Behind a press plate folded as a C, a part is needed that lets the air cylinder pull the plate back. Seen from the cylinder's axis, the C's two flanges end in one plane, their outer faces 28 mm below and 90 mm above; the rod's boss has an 18 mm shank that must float 1.5 mm to every side, with a 22 mm hexagon on the cylinder's side and a 29 mm clip on the other. A 3 mm stiffening rib will be welded to this part with its middle 50 mm from the axis toward the spout, and a 15 mm guide arm meets its lower edge 9.5 mm to the same side. The pull is 422 N, or 633 N with the regulator wide open; 60 a year.

Both flange edges lie in one plane, so a flat plate welded across them is enough. It is laser-cut from 3 mm S235 and needs no bend.

The plate is 118 mm high, the full height of the C, and closes it to a box over its width. That width is 112 mm: half of it reaches 56 mm from the axis, which leaves 4.5 mm beyond the rib for a fillet weld.

The only hole is 21 mm, 28 mm above the lower edge. It gives the 18 mm shank its float, and the 29 mm clip still overlaps the rim by 2.5 mm when the boss lies fully to one side.

With 633 N at 28 mm from one support and 90 mm from the other, the bending moment is 13.5 N m. Across the hole 91 × 3 mm remains, which gives 99 MPa.

The part in OpenSCAD (millimetres):

```openscad
// Near bridge.

$fn = 96;

press_height = 30;
plate_t = 3;
floor_gap = 2;
boss_shank = 18;
boss_float = 1.5;
high = 120;
bridge = 112;

linear_extrude(plate_t)
    difference() {
        translate([-bridge / 2, floor_gap - press_height])
            square([bridge, high - floor_gap]);
        circle(r = boss_shank / 2 + boss_float);
    }
```
